- Core of a plastic fan wheel, 250 mm across; it passes the motor's torque to the plastic.
- Shaft: 8 mm, pointing down, with a 12 mm shoulder above. The plain part ends 15 mm below the shoulder, where an M6 thread begins.
- A washer, 12 mm outside, and a locking nut clamp the hub against the shoulder. No plastic may be clamped, since it would creep.
- Key: 2 × 2 × 10 mm, standing 0.8 mm out of the shaft.
- The wheel's plastic surrounds the hub and must neither turn nor slide on it.
- 0.45 N·m peak, up to 1,800 rpm, years of running.
- One per fan, 1,000 a year.

The hub must be longer than the plain shaft, or the nut would stop on the shaft and leave it loose. At 16 mm it stands 1 mm past the 15 mm, so the clamp force runs through brass alone.

An outside diameter of 16 mm gives the washer and the shoulder a full seat. The keyway is 2 mm wide and 1 mm deep in the 8 mm bore, 0.2 mm clear above the key. Peak torque puts 0.45 / 0.004 = 112 N on the key's side, about 18 MPa, which is light for brass.

Knurling stops the plastic from turning on the hub. A smooth round hub would be held only by the plastic's shrinkage, which creep relaxes, and could spin. The straight knurl has 63 teeth at 0.8 mm pitch, 0.3 mm deep and 16 mm across the tips. Peak torque puts 0.45 / 0.008 = 56 N on 63 × 0.3 × 10 = 189 mm² of tooth, about 0.3 MPa, which is light for the plastic.

The knurl covers 5 mm of each 6.5 mm land beside the groove, and leaves 1.5 mm plain at both ends of the hub. The nut's end stands 1 mm out of the plastic, and the mould seals on it there; teeth up to the end would let plastic run onto the nut's seat and be clamped. The knurled parts are first turned to 15.8 mm, since knurling raises the tips.

A groove, 3 mm wide and 14 mm across its floor, stops the plastic from sliding, and still leaves 2 mm of metal over the keyway.

Brass C360 turns, knurls and parts off quickly from bar. The keyway is broached, and both bore ends have 0.5 mm chamfers for the shaft.

The part in CadQuery (millimetres):

```python
"""Impeller hub. Knurled and grooved, and moulded into the impeller. The nut clamps it against the shaft's shoulder, and a key drives it."""

import cadquery as cq

WALL = 3
CHAMFER = 0.5
BLADE_Z = (752, 817)
FAN_SHAFT_D = 8
FAN_HUB_Z = 804
FAN_HUB_D, FAN_HUB_L, FAN_HUB_GROOVE = 16, BLADE_Z[1] + WALL - FAN_HUB_Z, (14, 3)
KEY_W = 2
KEYWAY = 1
KNURL_TEETH, KNURL_DEPTH, KNURL_END = 63, 0.3, 1.5  # pitch 0.8; the ends stay plain, for the mould to seal on


def hub_line():
    r, (groove_d, groove_w) = FAN_HUB_D / 2, FAN_HUB_GROOVE
    half = [(r, 0), (r, (FAN_HUB_L - groove_w) / 2), (groove_d / 2, (FAN_HUB_L - groove_w) / 2)]
    return [*half, *[(u, FAN_HUB_L - z) for u, z in half[::-1]]]


bore, tip, half = FAN_SHAFT_D / 2, FAN_HUB_D / 2, KNURL_DEPTH + 0.05
notch = (  # between two teeth of the knurl
    cq.Workplane("XY", origin=(0, 0, KNURL_END))
    .polyline([(-KNURL_DEPTH, 0), (0.05, -half), (0.05, half)])
    .close()
    .extrude(FAN_HUB_L - 2 * KNURL_END)
)
knurl = (
    cq.Workplane("XY")
    .polarArray(tip, 0, 360, KNURL_TEETH)
    .eachpoint(lambda loc: notch.val().moved(loc))
)
keyway = cq.Workplane("XY").box(bore + KEYWAY, KEY_W, FAN_HUB_L, centered=(False, True, False))

result = (
    cq.Workplane("XZ")
    .polyline([(bore, CHAMFER), (bore + CHAMFER, 0), *hub_line(), (bore + CHAMFER, FAN_HUB_L), (bore, FAN_HUB_L - CHAMFER)])
    .close()
    .revolve(360, (0, 0, 0), (0, 1, 0))
    .cut(keyway)
    .cut(knurl)
)
```
